In a robot's elbow, a belt drives the hollow input shaft of a reducer. This is the driven pulley. A slip ring with a vacuum union stands on the same axis below it. Depths count downward from the shaft's end face.

- Shaft end: 34 mm across, bore 21 mm, three M3 threads on a 27.5 mm circle.
- Belt: HTD 3M, 9 mm wide, its middle 33 mm deep. The motor's pulley has 24 teeth and two flanges; the ratio is 2:1.
- Slip ring: the standing part is 29 mm across and starts 21 mm deep; its rotor, 20 mm across, starts 12 mm deep. It stands on a lid 51 mm deep.
- A 16 mm cable tube runs down the axis and turns slowly with the next link.
- Room: a 74 mm bore round the hub.
- Speed 3,000 rpm; torque 0.32 N·m, briefly 0.8 N·m.
- Clean room, 60 a year.

Slip ring and pulley want the same space. The belt runs 33 mm below the shaft, while the slip ring's rotor reaches up to 12 mm below it. Under a solid pulley only about 12 mm would be left for a unit 39 mm high. So the pulley is a bell that goes over it.

- **Bell:** 34 mm bore and 3 mm wall. It clears the standing part by 2.5 mm all round, and its 6 mm floor stays 6 mm above the rotor.
- **Teeth:** 48 for the ratio of 2:1, on a rim 12 mm wide, so the belt has 1.5 mm to spare on each side. The motor's flanges guide it, so this pulley has none.
- **Centring:** a 20.96 mm spigot enters the shaft's 21 mm bore, which matters at 3,000 rpm. Three M3 screws through the floor carry the torque.
- **Middle bore:** 19 mm, 1.5 mm clear of the cable tube.

It is turned from toothed aluminium bar, so no teeth have to be cut, then drilled and anodised.

CAD program (CadQuery, mm):

```python
"""Elbow pulley. z points up from 2 mm below the rim; the shaft's end face, from which depths count downward, is at z = 41."""

from math import hypot, pi
import cadquery as cq

CLEAR = {3: 3.4, 4: 4.5, 5: 5.5, 6: 6.6, 8: 9}
LEAD_IN = 0.5
PILOT_PLAY = 0.04

shaft = (26, 21)  # diameter, bore
inlet = (34, 31.5, 27.5)  # the shaft's end: diameter, its depth below the reducer's seat (not used here), bolt circle
BELT_PITCH = 3
LARGE_TEETH = 48
TOOTH_GROOVE, PULLEY_RIM, PULLEY_SPIGOT = (1.9, 0.3), (2, 14), (1, 2.5)  # HTD 3M groove: diameter, its centre under the tips; spigot: wall, height
TOOTH_TIP = 0.3  # the radius that opens each groove to the root of the belt's tooth
PULLEY_BELL = (3, 6)  # the pulley is hollow, to go over the slip ring: wall, floor
ARM_HUB = 41

hub = ARM_HUB
r = LARGE_TEETH * BELT_PITCH / (2 * pi) - 0.38
low, high = PULLEY_RIM
bore = shaft[1] / 2 - PULLEY_SPIGOT[0]
spigot = (shaft[1] - PILOT_PLAY) / 2
bell = inlet[0] / 2 + PULLEY_BELL[0]
top = hub + PULLEY_SPIGOT[1]
floor = hub - PULLEY_BELL[1]

# From the spigot that centres a pulley in its reducer's hollow shaft, down the hub to the rim.
pulley = (
    cq.Workplane("XZ")
    .polyline([
        (spigot - LEAD_IN, top), (spigot, top - LEAD_IN), (spigot, hub), (bell, hub), (bell, high),
        (r, high), (r, low), (bore, low), (bore, top),
    ])
    .close()
    .revolve(360, (0, 0, 0), (0, 1, 0))
)

grooves = (
    cq.Workplane("XY", origin=(0, 0, low))
    .polarArray(r - TOOTH_GROOVE[1], 0, 360, LARGE_TEETH)
    .circle(TOOTH_GROOVE[0] / 2)
    .extrude(high - low)
)
pulley = (
    pulley.cut(grooves)
    .edges("|Z")
    .filter(lambda edge: abs(hypot(edge.Center().x, edge.Center().y) - r) < 0.001)
    .fillet(TOOTH_TIP)
)

pulley = pulley.cut(cq.Workplane("XY").circle(inlet[0] / 2).extrude(floor))

# Clearance holes for the screws
holes = (
    cq.Workplane("XY", origin=(0, 0, floor - 0.5))
    .polarArray(inlet[2] / 2, 0, 360, 3)
    .circle(CLEAR[3] / 2)
    .extrude(PULLEY_BELL[1] + 1)
)

result = pulley.cut(holes)
```
